Please design the hub that carries a rover wheel's inner bearing on the wheel's inner disc. Take the disc's machined seat as datum. The seat is 252 mm across, with a 104 mm bore through the 8.5 mm of disc behind it.

- Bearing: taper roller 32010, 50 × 80 × 20. The back of its 16 mm wide cup lies 17 mm inward of the seat, toward the wheel's middle. The cup turns with the wheel. A 4.4 kN preload pushes it inward.
- Seal: 62 × 85 × 8, from 13 to 21 mm outward of the seat.
- The fixed wheel carrier begins 33 mm outward.

With the rover on two diagonal wheels, this wheel carries 3.6 kN, and side forces at the tyre, 380 mm from the axis, tilt the hub. Expect wet snow and −35 °C. Four a year.

Bearing, seal and spigot have to be concentric, so this is a turned piece, in 6061-T6 with a dark anodised finish.

The hub goes in from outside. Its flange then lies on the disc's seat, and the preload presses it there instead of pulling on the screws. The flange is 250 mm across and 10 mm thick, so side forces on the tyre spread over a wide ring of the disc. Six M8 screws hold it on a 210 mm circle.

A 103.88 mm spigot centres it in the disc and runs 23 mm inward. The cup bears on a 6 mm shoulder there. Its seat is 79.95 mm, a 0.05 mm press fit, because a cup that turns under load creeps in a loose bore. Outward of the seat the bore opens to 81 mm, so that the cup slides in freely until its last stretch, and then to 85 mm for the seal. The hub ends 23 mm outward, 10 mm short of the carrier.

The part in CadQuery (millimetres):

```python
"""Inner hub. z = 0 is the wheel's middle; the disc's seat lies at z = -147, and +z is the brief's inward."""

import cadquery as cq

LEAD = 0.5  # lead-in chamfer of bores and spigots
WIDE_SLIP = 0.12
INNER_DISC_Z, INNER_HUB_R, INNER_HUB_D = -148, 125, 104
TAPER_OD, TAPER_W, TAPER_Z, CUP_PRESS, CUP_SHOULDER = 80, 20, (-150, 241), 0.05, 69  # bearings 32010 back to back: z of the cones' large faces; the cups turn, so their seats are P7
SEAL_OD = 85
SEAL_W = 8
SEAL_Z = -168
INNER_HUB_Z = INNER_DISC_Z + 1  # the hub's seat is faced and bored after welding
CLEARANCE = {3: 3.4, 4: 4.5, 5: 5.5, 6: 6.6, 8: 9.0, 10: 11.0, 12: 13.5, 16: 17.5}


def section(steps):
    """The half section of a turned piece through (diameter, z)."""
    return cq.Workplane("XZ").polyline([(d / 2, z) for d, z in steps]).close()


seat, face, cup, spigot = INNER_HUB_Z, INNER_HUB_Z - 10, TAPER_Z[0] + TAPER_W, INNER_HUB_D - WIDE_SLIP
part = section([
    (SEAL_OD, SEAL_Z - 2), (INNER_HUB_D, SEAL_Z - 2), (INNER_HUB_D, face), (2 * INNER_HUB_R, face),
    (2 * INNER_HUB_R, seat), (spigot, seat), (spigot, cup + 6), (CUP_SHOULDER, cup + 6),
    (CUP_SHOULDER, cup), (TAPER_OD - CUP_PRESS, cup), (TAPER_OD - CUP_PRESS, cup - 18), (TAPER_OD + 1, cup - 19),
    (TAPER_OD + 1, SEAL_Z + SEAL_W), (SEAL_OD, SEAL_Z + SEAL_W),
]).revolve(360, (0, 0, 0), (0, 1, 0))

part = part.faces("<Z").edges(cq.selectors.RadiusNthSelector(0)).chamfer(LEAD)
part = part.faces("<Z").edges(cq.selectors.RadiusNthSelector(-1)).chamfer(2)
part = part.edges(cq.selectors.RadiusNthSelector(-1)).edges("<Z").chamfer(2)
part = part.faces(">Z").edges().chamfer(1)

# Clearance holes
part = (
    part.copyWorkplane(cq.Workplane("XY", origin=(0, 0, seat)))
    .polarArray(105, 0, 360, 6)
    .hole(CLEARANCE[8])
)

result = part
```
